- Lies across the deck frame of a pallet vehicle and carries a centring stem near each end. Datum: its middle.
- Girders: two upright plates, 20 mm thick, centred 330 mm to each side. The beam is pushed through their windows, 90.4 mm wide and 15.4 mm high, and fixed there.
- Stems: 370 mm to each side; an M16 stud from below with a 26 mm shoulder, and a nut on top, 24 mm across flats.
- Load: each stem pulls down with 6.25 kN when the lift jack stalls.
- Ends: short of the emergency stops' contacts, which stand at the beam's height and begin 440 mm from the middle.
- Weight counts, as the lift raises it every time.
- Eighty a year.

The windows ask for a flat bar of 90 x 15 mm, so the question is how much of it is needed. The stems pull 40 mm outside the girders. That bends the beam with 6.25 kN x 40 mm = 250 N m, the same all the way between the girders.

The full section has 3,375 mm³, more than enough. A slot 546 mm long and 46 mm wide therefore takes 2.9 kg out of the middle. The two 22 mm strips beside it see 151 MPa, under the 235 of S235. The slot ends before the girders, where the beam is held and the stems are near.

The stud holes are 16.5 mm, and the beam runs on 50 mm past them to 840 mm in all. Corners of 15 mm radius help it into the windows. It is laser-cut from 15 mm plate.

CAD program (build123d, mm):

```python
"""Stem beam. The origin is the middle of its underside; z points up."""

from functools import cache
from build123d import *

THICK = 15
STEM_BEAM = (840, 90)
STEM = (370, 600)
UP = (0, 0, 1)
RIGHT = (1, 0, 0)
UNDER = (Align.CENTER, Align.CENTER, Align.MAX)
CUT = Mode.SUBTRACT
SIDES = (-1, 1)


def at(x=0, y=0, z=0, way=UP):
    """A place on a face that looks along way; on an upright face its own y points up."""
    return Location(Plane((x, y, z), RIGHT if way[2] else (-way[1], way[0], 0), way))


def drill(places, d, depth):
    with Locations(*places):
        Cylinder(d / 2, depth, align=UNDER, mode=CUT)


def outline(size, radius, plane=Plane.XY, centre=(0, 0)):
    with BuildSketch(plane) as sketch:
        with Locations(centre):
            RectangleRounded(size[0], size[1], radius)
    return sketch.sketch


def slot(travel, width, place, turn=0):
    with BuildSketch(place) as sketch:
        SlotCenterToCenter(travel, width, rotation=turn)
    return sketch.sketch


@cache
def make_stem_beam():
    with BuildPart() as beam:
        extrude(outline(STEM_BEAM, 15), THICK)
        drill([at(s * STEM[0], 0, THICK) for s in SIDES], STUD_HOLE, THICK)
        extrude(slot(500, 46, at()), THICK, mode=CUT)
    return beam.part


STUD_HOLE = 16.5

result = make_stem_beam()
```
